Design the output side of a pool cleaner's gearbox case, which reaches through a 24.5 mm hole in a wall 2.2 to 3 mm thick, keeps pool water out and is held by an M24 × 1.5 nut at 4 N m. Its seam matches a rear shell arched at 20.5 mm radius about the output axis and flat 34 mm below, with 2.5 mm screws at (12.59, 12.16), (-17.46, 1.22) and (±17.7, -31.2) reaching 8.4 mm in, and 2.5 mm dowels at (-7.94, 15.59) and (0, -31.2). Measured from the seam it holds a 19 × 5 mm bearing at 9.9 mm (225 N) with a 1 mm circlip beyond it that sweeps a 16.2 mm circle, the wall's inner face at 14.2 mm with a 24 × 2 mm O-ring, a 16 × 7 mm shaft seal at 18.9 mm, and 3 mm pins ending at 9.5 mm at (7.93, -20.40) and 12.4 mm at (-6.11, -16.77), with faces that stop their gears' shims at 1.7 and 9.7 mm; 200,000 a year.

Bearing, seal and thread must share one axis, so I mould them in one piece of PBT-GF30. One core forms the bearing's seat, the opposite half of the mould the seal's, and two slides form the thread.

The bearing's seat ends 1 mm short of the thread, so its grip doesn't swell the thread. Sixteen crush ribs hold the outer ring. Beyond it comes room for a circlip, then a web with an 11.4 mm hole that backs the seal against water pressure. The seal's seat is plain and 0.04 mm tight.

A round pad meets the wall. Its groove is 1.5 mm deep, which squeezes the 2 mm cord by 25%. Pockets 1 mm deep behind the pad, with ribs between them, keep its wall even. Screw holes are 2.2 mm pilots in which the screws form their own thread. The boss for the first pin is tall, so two ribs steady it.

CAD program (build123d, mm):

```python
"""Front shell. z runs along the output axis toward the nose; z = 0 lies 13.6 mm behind the seam, so take 13.6 off a z to measure from the seam."""

from math import acos, atan2, cos, degrees, hypot, radians, sin, tan
from build123d import *

CASE_R = 20.5  # radius of the arch, and half the width
CASE_DROP = 34  # output axis to the flat base
CORNER_R = 2.8
SEAM = 13.6
CASE_L = 25.5
PAD_L = 27.8  # the round pad that seats on the wall of the motor box
DRAFT, FRONT_DRAFT, BORE_DRAFT = 1, 2, 0.6
EDGE_R = 0.3
WALL, FLOOR, FLOOR_R = 2, 2.2, 0.5
BOSS_R = 2.5  # screw and dowel bosses
BOLT_R = 17.5
SCREW_ANGLES, DOWEL_ANGLE = (44, 176), 117
SCREW_PILOT = 2.2
PILOT_DEPTH = 9.7
DOWEL_D = 2.5
DOWEL_DEPTH = 6
DOWEL_CORE_D = 1.7
RIB_T, RIB_H = 1.2, 1.5
LEAD_IN, PIN_ROOM = 0.3, 0.8  # chamfer of a bore's mouth, and room beyond the end of a stock pin (ISO 8734, ISO 2338), which may be 0.5 too long
PIN_B_GAP = 0.2  # ahead of the second pin, which is pressed to a height gauged from the seam and has its room in the rear shell
GRIP, PIN_GRIP = 0.04, 0.025  # interference in plastic; pins and dowels are also shut in between the shells
CRUSH_RIBS, CRUSH_R, CRUSH_GRIP, CRUSH_ROOM = 8, 0.6, 0.09, 0.1  # ribs that centre and grip a round part in a moulded or sintered bore with little hoop stress
PIN_RIBS = 6
PIN_RIB_R = 0.4
BEARING_RIBS = 16
NOSE_D = 24
NOSE_END = 41.5
NECK_D, THREAD_Z = 24.2, 29.5  # the plain neck inside the O-ring, and where the thread runs out
GASKET_SEAT_D = 29.8
GASKET_SEAT = 1.5
POCKET_R, POCKET_DEPTH, POCKET_LAND, POCKET_RIB_ANGLE = 17, 1, 6.8, 340  # cores out the pad
BEARING_D = 19
BEARING_W = 5
BEARING_Z = 23.5
CLIP_ROOM_D, WEB_Z, WEB_BORE = 16.6, 30.6, 11.4  # room for the inner ring's circlip, and the web that backs the seal
SEAL_D, SEAL_W, SEAL_Z = 16, 7, 32.5  # shaft seal 8 x 16 x 7 with two lips
SHIM_T = 0.5
END_PLAY = 0.2
STAGE_1, STAGE_2, STAGE_3 = (0.4, 12, 49), (0.5, 11, 47), (0.7, 11, 40)
WARM_ROOM = 0.05  # added to the first stage's centres, for the acetal wheel's growth
MOTOR_AT, PIN_B_ANGLE = (4, -8.8), 250
WHEEL_1_Z = 4.8
PINION_2_L = 9.8
PIN_A_Z, PIN_A_L, PIN_B_Z, PIN_B_L = 1.1, 22, 2, 24
PIN_D, PIN_BOSS_D = 3, 6.2


def polar(r, angle, about=(0, 0)):
    return about[0] + r * cos(radians(angle)), about[1] + r * sin(radians(angle))


def heading(a, b):
    return degrees(atan2(b[1] - a[1], b[0] - a[0]))


def apart(a, b):
    return hypot(b[0] - a[0], b[1] - a[1])


def centres(stage):
    return stage[0] * (stage[1] + stage[2]) / 2


SLOPE, FRONT_SLOPE, BORE_SLOPE = (tan(radians(angle)) for angle in (DRAFT, FRONT_DRAFT, BORE_DRAFT))
PIN_B_AT = polar(centres(STAGE_3), PIN_B_ANGLE)
SPAN = apart(PIN_B_AT, MOTOR_AT)
SPREAD = degrees(acos((centres(STAGE_2) ** 2 + SPAN**2 - (centres(STAGE_1) + WARM_ROOM) ** 2) / (2 * centres(STAGE_2) * SPAN)))
PIN_A_AT = polar(centres(STAGE_2), heading(PIN_B_AT, MOTOR_AT) - SPREAD, PIN_B_AT)
LOW_Y = CORNER_R - CASE_DROP
SCREWS_AT = [*(polar(BOLT_R, a) for a in SCREW_ANGLES), (CORNER_R - CASE_R, LOW_Y), (CASE_R - CORNER_R, LOW_Y)]
DOWELS_AT = [polar(BOLT_R, DOWEL_ANGLE), (0, LOW_Y)]
FRONT_FLOOR = CASE_L - FLOOR
BEARING_END = BEARING_Z + BEARING_W
UP = (Align.CENTER, Align.CENTER, Align.MIN)


def section(*corners, plane=Plane.XZ):
    """A closed outline through (r, z) corners; a third number rounds that corner."""
    with BuildSketch() as flat:
        Polygon(*[c[:2] for c in corners], align=None)
        for r, z, radius in (c for c in corners if len(c) == 3):
            fillet(flat.vertices().sort_by_distance((r, z, 0))[0], radius)
    return plane * flat.sketch


def case_outline(inset=0):
    with BuildSketch() as outline:
        Circle(CASE_R - inset)
        Rectangle(2 * (CASE_R - inset), CASE_DROP - inset, align=(Align.CENTER, Align.MAX))
        fillet(outline.vertices().group_by(Axis.Y)[0], CORNER_R - inset)
    return outline.sketch


def gear_room(floor):
    """The inside of either shell from the seam to its floor, round the screw and dowel bosses."""
    bosses = SCREWS_AT + DOWELS_AT
    with BuildSketch() as outline:
        add(case_outline(WALL))
        with Locations(*bosses):
            Circle(BOSS_R, mode=Mode.SUBTRACT)
        walls = case_outline(WALL).face().outer_wire()
        fillet([v for v in outline.vertices() if walls.distance_to(v) < 1e-4 and any(abs(apart((v.X, v.Y), at) - BOSS_R) < 1e-4 for at in bosses)], 1)
    with BuildPart() as room:
        extrude(Plane.XY.offset(SEAM) * outline.sketch, abs(floor - SEAM), dir=(0, 0, floor - SEAM), taper=DRAFT)
        fillet(room.edges().filter_by_position(Axis.Z, floor - 0.01, floor + 0.01), FLOOR_R)
    return room.part


def mouth(d, z, way, size=LEAD_IN):
    """The lead-in of a bore that opens at z toward way (+1 or -1)."""
    with BuildPart() as cone:
        with Locations(Plane(origin=(0, 0, z), z_dir=(0, 0, -way))):
            Cone(d / 2 + size, d / 2 - 0.1, size + 0.1, align=UP)
    return cone.part


def ribbed_seat(d, z, length, grip=CRUSH_GRIP, ribs=CRUSH_RIBS, rib_r=CRUSH_R, lead_in=LEAD_IN):
    """A bore with crush ribs and a lead-in. From its floor at z it opens upward, or downward if length is negative."""
    with BuildPart() as seat:
        with BuildSketch(Plane.XY.offset(z)):
            Circle((d + CRUSH_ROOM) / 2)
            with PolarLocations((d - grip) / 2 + rib_r, ribs):
                Circle(rib_r, mode=Mode.SUBTRACT)
        extrude(amount=length)
        add(mouth(d, z + length, 1 if length > 0 else -1, lead_in))
    return seat.part


def to_wall(at, angle):
    """The length of a rib from a boss to the middle of a side wall, the base or the arch."""
    return {0: CASE_R - at[0], 180: CASE_R + at[0], 270: CASE_DROP + at[1]}.get(angle, CASE_R) - WALL / 2


def nose_bore():
    """The circlip's room, the web and the seal's seat."""
    room, web, seat = CLIP_ROOM_D / 2, WEB_BORE / 2, (SEAL_D - GRIP) / 2
    return section((0, BEARING_END), (room, BEARING_END), (room - 0.05, WEB_Z, FLOOR_R), (web, WEB_Z), (web + 0.05, SEAL_Z), (seat, SEAL_Z), (seat, SEAL_Z + SEAL_W), (seat + 0.6, NOSE_END), (0, NOSE_END))


pad_r = CASE_R - FRONT_SLOPE * (CASE_L - SEAM)
boss_a = WHEEL_1_Z + PINION_2_L + END_PLAY + SHIM_T
seat_z = PAD_L - GASKET_SEAT
with BuildPart() as shell:
    extrude(Plane.XY.offset(SEAM) * case_outline(), CASE_L - SEAM, dir=(0, 0, 1), taper=FRONT_DRAFT)
    revolve(section((0, CASE_L), (pad_r, CASE_L), (pad_r - FRONT_SLOPE * (PAD_L - CASE_L), PAD_L, EDGE_R), (GASKET_SEAT_D / 2, PAD_L), (GASKET_SEAT_D / 2 - 0.1, seat_z, EDGE_R),
                    (NECK_D / 2, seat_z, FLOOR_R), (NOSE_D / 2, THREAD_Z), (NOSE_D / 2, NOSE_END - 1), (NOSE_D / 2 - 1, NOSE_END), (0, NOSE_END)), Axis.Z)
    add(gear_room(FRONT_FLOOR), mode=Mode.SUBTRACT)
    with BuildSketch(Plane.XY.offset(FRONT_FLOOR)):  # pockets between ribs keep the pad's wall even
        Circle(POCKET_R)
        Circle(NOSE_D / 2, mode=Mode.SUBTRACT)
        for angle in (*SCREW_ANGLES, DOWEL_ANGLE, PIN_B_ANGLE, POCKET_RIB_ANGLE):
            with Locations(Rot(0, 0, angle)):
                Rectangle(CASE_R, RIB_T if angle == POCKET_RIB_ANGLE else POCKET_LAND, align=(Align.MIN, Align.CENTER), mode=Mode.SUBTRACT)
    extrude(amount=POCKET_DEPTH, mode=Mode.SUBTRACT)
    with Locations((*PIN_A_AT, boss_a)):
        Cone(PIN_BOSS_D / 2, PIN_BOSS_D / 2 + SLOPE * (FRONT_FLOOR - boss_a), FRONT_FLOOR - boss_a, align=UP)
    for angle in (0, 270):  # ribs that steady the tall boss
        with BuildSketch(Plane.XY.offset(FRONT_FLOOR)):
            with Locations(Location(PIN_A_AT, angle)):
                Rectangle(to_wall(PIN_A_AT, angle), RIB_T + 0.1, align=(Align.MIN, Align.CENTER))
        extrude(amount=-4 * RIB_H, taper=DRAFT)
    for at, face, end in ((PIN_A_AT, boss_a, PIN_A_Z + PIN_A_L + PIN_ROOM), (PIN_B_AT, FRONT_FLOOR, PIN_B_Z + PIN_B_L + PIN_B_GAP)):  # ribs yield to a pin that stands off its place
        add(Pos(at) * ribbed_seat(PIN_D, end, face - end, PIN_GRIP, PIN_RIBS, PIN_RIB_R), mode=Mode.SUBTRACT)
    add(ribbed_seat(BEARING_D, BEARING_END, FRONT_FLOOR - BEARING_END, ribs=BEARING_RIBS), mode=Mode.SUBTRACT)
    revolve(nose_bore(), Axis.Z, mode=Mode.SUBTRACT)
    with Locations(*[(*at, SEAM) for at in SCREWS_AT]):
        Cone(SCREW_PILOT / 2, SCREW_PILOT / 2 - BORE_SLOPE * PILOT_DEPTH, PILOT_DEPTH, align=UP, mode=Mode.SUBTRACT)
    with Locations(*[(*at, SEAM) for at in DOWELS_AT]):
        Cylinder((DOWEL_D - PIN_GRIP) / 2, DOWEL_DEPTH, align=UP, mode=Mode.SUBTRACT)
        Cone(DOWEL_CORE_D / 2 + BORE_SLOPE * PILOT_DEPTH, DOWEL_CORE_D / 2, PILOT_DEPTH, align=UP, mode=Mode.SUBTRACT)
    for places, d in ((SCREWS_AT, SCREW_PILOT), (DOWELS_AT, DOWEL_D - PIN_GRIP)):
        for at in places:
            add(Pos(at) * mouth(d, SEAM, -1), mode=Mode.SUBTRACT)

result = shell.part
```
